Needed: 12,000 a year of the part that closes the tail of a gripper's slide, so that its roller cages stay in. It is removed to load the cages. Datum: the M2.5 thread in the slide's end face; x across the slide, y up, mm.

- End face: x = -4 to 4.1, y = -6.4 to 6. A ledge along its lower edge projects 1 mm.
- Wall tracks: two 90° V-grooves, middles at x = -4.3, y = ±3.5, roots at x = -5.7. The part travels 6 mm along them without touching.
- A third cage runs beside the slide's other face, in a gap from x = 4.1 to 4.7. It must be stopped too.
- Screw: M2.5 x 6 cap screw, thread 4.6 deep; it must not bottom.
- Outward there is free room of 5 mm.
- The load is a few newtons from a creeping cage.

The screw decides the thickness. With a 6 mm screw and 4.6 mm of thread, at least 1.4 mm must lie under the head. A plate 1 mm thick, flush with the ledge, carries a pad of 1.2 mm; together they leave 3.8 mm in the thread.

That stepped shape is no longer a flat blanking, so it is metal injection moulded, standing on its flat back, then tumbled and phosphated.

The lower edge stands on the ledge and keeps the plate from turning on its single screw. Two pointed tabs enter the wall's V-grooves with 0.2 mm to each flank and close both tracks. On the other side the plate runs on to x = 4.4, half-way across the gap, so it also stops the third cage. A shallow 1.6 mm dimple lies above the pad.

The part in CadQuery (millimetres):

```python
"""Roller retainer. z out of the slide's tail. It reaches the channel's middle, and so stops the middle cage too."""

from math import sqrt
import cadquery as cq

CHANNEL_W, CHANNEL_H = 18, 13.8
ROLLER_D = 2
PRELOAD = 0.001  # each row is this tight, set by the grade of its rollers
SEAM = 0.4  # between sill and wall, and between the sills
GAP = 0.6  # above the sills, where the cages run
WALL_ROWS = (4, 11)
ROW_Y = (CHANNEL_W - GAP) / 2
TRACK_SIDE = ROLLER_D - PRELOAD  # of the square that two V-tracks enclose
TRACK_HALF = TRACK_SIDE / sqrt(2)
SILL_OUT, SILL_IN, SILL_H = SEAM - CHANNEL_W / 2, -SEAM / 2, 1.1
SLIDE_H = CHANNEL_H - 0.3
RETAINER_T, RETAINER_PLAY, RETAINER_HOLE_D = 1, 0.2, 2.7
PAD_L, PAD_H, PAD_T = 8, 4.3, 1.2
DIMPLE_D, DIMPLE_DEPTH, DIMPLE_Z = 1.6, 0.1, 4.3
RETAINER_Y, RETAINER_Z = (SILL_OUT + SILL_IN) / 2, sum(WALL_ROWS) / 2
TAB_TIP = RETAINER_PLAY * sqrt(2) - ROW_Y - TRACK_HALF


def end_plate(inner):
    """Corners of a plate that closes a slide's tracks, x across the slide and y up from its screw; two tabs sweep the wall's tracks."""
    half = SILL_OUT - TAB_TIP
    tabs = [corner for z in reversed(WALL_ROWS) for corner in ((SILL_OUT, z + half), (TAB_TIP, z), (SILL_OUT, z - half))]
    return [(y - RETAINER_Y, z - RETAINER_Z) for y, z in [(SILL_OUT, SILL_H), (inner, SILL_H), (inner, SLIDE_H), (SILL_OUT, SLIDE_H), *tabs]]


pad = (
    cq.Workplane("XY", origin=(SILL_OUT - RETAINER_Y + PAD_L / 2, 0, RETAINER_T))
    .box(PAD_L, PAD_H, PAD_T, centered=(True, True, False))
)
dimple = (
    cq.Workplane("XY", origin=(0, DIMPLE_Z, RETAINER_T))
    .circle(DIMPLE_D / 2)
    .extrude(-DIMPLE_DEPTH)
)

result = (
    cq.Workplane("XY")
    .polyline(end_plate(0))
    .close()
    .extrude(RETAINER_T)
    .union(pad)
    .cut(dimple)
    .faces(">Z")
    .workplane(origin=(0, 0, 0))
    .hole(RETAINER_HOLE_D)
)
```
